A cabinet door is stopped at 120° by an arm that turns on a pivot inside the cabinet, and this part holds that pivot below the roof. Datum is the roof's underside and the rear face of the door frame's inner lip. The pivot axis is upright, 24.5 mm behind the lip, and an M5 screw from below clamps a 10 mm bush whose top face is 46.7 mm under the roof. The arm swings beneath it. When someone pushes the open door against its stop with 50 N at the edge, the arm pulls level with about 320 N, forward and some 50° toward the hinge. The roof is 1.5 mm steel sheet. There are two per cabinet, 40 a year.

The pivot needs a stiff, level seat 46.7 mm below thin sheet. A channel does that: its base is the seat, and its two legs, 70 mm across the outside, are welded to the roof, which spreads the pull. It is laser-cut and folded from 3.04 mm DC01 and is 42 mm deep.

About 246 N of the pull acts sideways and bends both legs like a portal: if the thin roof can't clamp them, 123 N x 45 mm in each, over 42 x 3.04²/6 = 65 mm³, or 85 MPa. The forward part, about 205 N, pushes the legs' front edges against the door frame's lip, so the roof welds don't take it alone.

The base has one 6.4 mm hole, 24.5 mm from its front edge, for an M5 clinch nut. The screw can then be driven from below with nothing to hold above.

The model, in FreeCAD:

```python
"""Stay hanger. Hangs from the roof, and bears on the door frame's inner lip at x = 0.

z = 0 is the underside of its base, 46.7 mm below the roof.
"""

import FreeCAD as App
import Part
from FreeCAD import Vector

SHEET = 1.52
THICK_SHEET = 3.04
TUBE = 50.8
CLINCH = {4: (5.4, 7.9), 5: (6.4, 8.7)}
FRAME_W = 1000
FRAME_Z = 110
DECK_Z = FRAME_Z + TUBE
CAB_H = 420
CAB_FRONT = -FRAME_W / 2
CAB_TOP = DECK_Z + CAB_H
REBATE = 22
REBATE_BACK = CAB_FRONT + REBATE + SHEET
HINGE_OUT = 5
STAY_PIVOT = (250, 53)
STAY_Z = 529
STAY_BUSH = (10, 3.6)
STAY_HANGER = (70, 42)
HANGER_Z = STAY_Z + STAY_BUSH[1]
STAY_Y = CAB_FRONT - HINGE_OUT + STAY_PIVOT[1]


def rounded_block(width, bottom, height, radius):
    """Block whose two bottom edges along x are rounded."""
    block = Part.makeBox(STAY_HANGER[1], width, height, Vector(0, -width / 2, bottom))
    edges = [e for e in block.Edges
             if abs(e.CenterOfMass.z - bottom) < 0.001 and abs(e.CenterOfMass.y) > 1]
    return block.makeFillet(radius, edges)


height = CAB_TOP - SHEET - HANGER_Z
outside = rounded_block(STAY_HANGER[0], 0, height, 2 * THICK_SHEET)
inside = rounded_block(STAY_HANGER[0] - 2 * THICK_SHEET, THICK_SHEET, height, THICK_SHEET)
hanger = outside.cut(inside)

hole = Part.makeCylinder(CLINCH[5][0] / 2, 3 * THICK_SHEET,
                         Vector(STAY_Y - REBATE_BACK, 0, -THICK_SHEET))
hanger = hanger.cut(hole)

result = hanger
Part.show(result)
```
